Design the upper surface and edge of a serving robot's top tray, which carries 10 kg of dishes and meets spills and detergent; 2,000 are needed a year. Heights count from the tray's underside and positions from its centre: an aluminium plate of 456 x 392 mm with 150 mm corners and six windows, the largest 112 x 136 and 96 x 150 mm, has its top at 11 mm and M3 threads at (±196, ±75), the shell below ends at height 0 on a superellipse of 485 x 415 mm, exponent 3.2, and a mat of 459 x 389 x 2 mm lies on top, flush with the edge but for a rim round it that stands 2.5 mm higher. LED strips on the plate's edge shine out between heights 4 and 10, through diffusers that run on both sides from (±227, -122) round to (±147, 194), and at the front edge the plate's tongues and the lights' cables leave between x = ±48 and ±90.

The plate takes the dishes' weight, so the skin only has to bridge the plate's windows and look clean. I make it of ABS, 3 mm thick where it lies on the plate, from height 11 to 14. With all 98 N on a 60 mm foot in the middle of a window, it bends by less than 3 mm and carries about 9 MPa, against some 40 MPa at yield. The recess above that is 2 mm deep, so the mat comes flush at 16 and only its rim stands above.

The outline is 486 x 416 mm, a shade over the shell below, and a skirt hangs down to height 0 to hide plate and lights. The skirt is about 2.4 mm thick at its lower edge and leans for release. Where the diffusers sit it is cut away up to height 10, and two notches in front let tongues and cables out.

Four M3 x 8 button-head screws hold it, in flat seats 7 mm wide and 1.7 mm deep, so their 1.65 mm heads lie under the mat and on 1.3 mm of ABS. Countersunk heads would wedge the ABS apart where detergent and fat creep under the mat, and ABS under such stress can crack there. Nor would they leave any play, while over 20 K the skin grows 0.45 mm more than the plate between the screws, which are 392 mm apart. The 3.8 mm holes leave 0.4 mm all round, and half of that growth falls to each screw. Moulding shrinkage would scatter each hole by another 0.2 mm or so and use up the rest, so holes and seats are cut in a jig afterwards. The gate is under the front edge, which faces the column and is not seen.

The part in FreeCAD (millimetres):

```python
"""Top tray skin."""

import math
import FreeCAD as App
import Part
from FreeCAD import Vector

FRONT = -1
SIDES = (-1, 1)
DOWN = Vector(0, 0, -1)
WALL = 2.5  # the top of the edge, between skirt and recess
CORNER_R = WALL / 2
SCREW_SEAT, SCREW_HOLE = (7, 1.7), 3.8  # for M3 button heads: width and depth; the hole leaves play for the skin's growth
TRAY_HALF = (243, 208)
TRAY_FULLNESS = 3.2
TRAY_T = 16
SKIN_T, CARRIER_T, MAT_T = 3, 8, 2
LIGHT_H = 10
LIGHT_WINDOW = ((250, -133), (270, 0), (250, 225), (153, 225), (138, 150), (190, 80), (190, -104))  # the stretch of the edge that is lit, in plan
TOP_SKIN_SCREWS = [(x, y) for x in (-196, 196) for y in (-75, 75)]  # under the mat
TRAY_WAY = (48, 90)  # the notch for a tongue and a light's cable


def eased(rows, places, at):
    """The row at a place, on curves that pass through the given rows and never overshoot them."""
    k = min(max(sum(place <= at for place in places) - 1, 0), len(rows) - 2)
    rate = lambda i: [(b - a) / (places[i + 1] - places[i]) for a, b in zip(rows[i], rows[i + 1])]
    slope = lambda i: [2 * p * q / (p + q) if p * q > 0 else 0 for p, q in zip(rate(max(i - 1, 0)), rate(min(i, len(rows) - 2)))]
    h = places[k + 1] - places[k]
    t = (at - places[k]) / h
    return [a + (b - a) * t * t * (3 - 2 * t) + h * t * (1 - t) * (p * (1 - t) - q * t) for a, b, p, q in zip(rows[k], rows[k + 1], slope(k), slope(k + 1))]


def even(rows, count):
    """So many rows at even steps: a loft through uneven sections bulges."""
    places = [0]
    for a, b in zip(rows, rows[1:]):
        places.append(places[-1] + math.dist(a, b))
    return [eased(rows, places, places[-1] * k / (count - 1)) for k in range(count)]


def arch(half, reach, fullness, count=12):
    """Points at even steps along half a superellipse from (half, 0) over (0, reach) to (-half, 0)."""
    fine = []
    for k in range(201):
        across, out = math.cos(k * math.pi / 400) * (k < 200), math.sin(k * math.pi / 400)
        ray = (across**fullness + out**fullness) ** (-1 / fullness)
        fine.append((half * across * ray, reach * out * ray))
    quarter = even(fine, count + 1)
    return [*map(tuple, quarter), *((-x, y) for x, y in quarter[-2::-1])]


def spline(points, start, end):
    """A cubic spline through the points, one unit of parameter apart, with the given end derivatives."""
    last = len(points) - 1
    slopes = [start] + [Vector(0, 0, 0)] * (last - 1) + [end]
    for _ in range(40):
        for k in range(1, last):
            slopes[k] = ((points[k + 1] - points[k - 1]) * 3 - slopes[k - 1] - slopes[k + 1]) * 0.25
    inner = [points[k] * 2 - points[k + 1] + (slopes[k] * 2 + slopes[k + 1]) * (1 / 3) for k in range(1, last)]
    poles = [points[0], points[0] + start * (1 / 3), *inner, points[-1] - end * (1 / 3), points[-1]]
    curve = Part.BSplineCurve()
    curve.buildFromPolesMultsKnots(poles, [4] + [1] * (last - 1) + [4], [float(k) for k in range(last + 1)], False, 3)
    return curve.toShape()


def oval(half, fullness, inset=0.0, z=0.0):
    """A superellipse at height z, drawn in by inset."""
    points = arch(half[0] - inset, half[1] - inset, fullness)
    step = math.dist(*points[:2])
    return Part.Wire([spline([Vector(s * x, s * y, z) for x, y in points], Vector(0, s * step, 0), Vector(0, -s * step, 0)) for s in (1, -1)])


def dish(outline, *runs):
    """A profile of (inset, z) led round an outline, flat inside its first and last point. A run is one point, or a list that is blended."""
    runs = [run if isinstance(run, list) else [run] for run in runs]
    wires = {point: outline(*point) for run in runs for point in run}
    faces = [Part.Face(wires[runs[0][0]]), Part.Face(wires[runs[-1][-1]])]
    for run in runs:
        if len(run) > 1:
            faces += Part.makeLoft([wires[point] for point in run], False, False, False, 8).Faces
    for a, b in ((first[-1], second[0]) for first, second in zip(runs, runs[1:])):
        if a[1] == b[1]:
            faces += Part.Face(wires[min(a, b)]).cut(Part.Face(wires[max(a, b)])).Faces
        else:
            faces += Part.makeLoft([wires[a], wires[b]], False, True).Faces
    sewn = Part.makeCompound(faces)
    sewn.sewShape(1e-4)
    shell = sewn.Shells[0]
    if shell.Volume < 0:
        shell.reverse()
    return Part.makeSolid(shell)


def flat_seat(at, way, depth):
    """A hole for an ISO 7380 screw, with a flat seat that sinks its head."""
    (wide, deep), hole = SCREW_SEAT, SCREW_HOLE / 2
    head = Part.makeCylinder(wide / 2, deep + 1, at - way, way)
    return head.fuse(Part.makeCylinder(hole, depth, at, way))


def edges_on(shape, z):
    """The edges that lie at a height."""
    return [edge for edge in shape.Edges if all(abs(v.Z - z) < 0.01 for v in edge.Vertexes)]


def tray_outline(inset, z):
    return oval(TRAY_HALF, TRAY_FULLNESS, inset, z)


def light_window(side, top):
    corners = [Vector(side * x, y, 0) for x, y in LIGHT_WINDOW]
    outline = Part.makePolygon(corners + corners[:1])
    sections = [outline.makeOffset2D(-0.03 * (z + 2), 2).Wires[0].translated(Vector(0, 0, z)) for z in (-1, top)]
    return Part.makeLoft(sections, True, True)


def notch(side, a, b, end, top):
    corners = [(a - 0.5, -1), (b + 0.5, -1), (b, top), (a, top)]
    points = [Vector(side * x, end * 200, z) for x, z in corners]
    return Part.Face(Part.makePolygon(points + points[:1])).extrude(Vector(0, end * 15, 0))


under = SKIN_T + CARRIER_T
skin = dish(tray_outline, (10.8, under), (9.5, TRAY_T - WALL), (2.9, TRAY_T - WALL), (2.4, 0), (0, 0), [(0.3, TRAY_T - 3), (1.2, TRAY_T - 0.9), (3.3, TRAY_T)], (10.5, TRAY_T), (12.5, TRAY_T - MAT_T))
skin = skin.makeFillet(CORNER_R, edges_on(skin, TRAY_T - WALL))
for side in SIDES:
    skin = skin.cut(light_window(side, LIGHT_H))
    skin = skin.cut(notch(side, *TRAY_WAY, FRONT, under + 0.3))
for x, y in TOP_SKIN_SCREWS:
    skin = skin.cut(flat_seat(Vector(x, y, TRAY_T - MAT_T), DOWN, 4))

result = skin
Part.show(result)
```
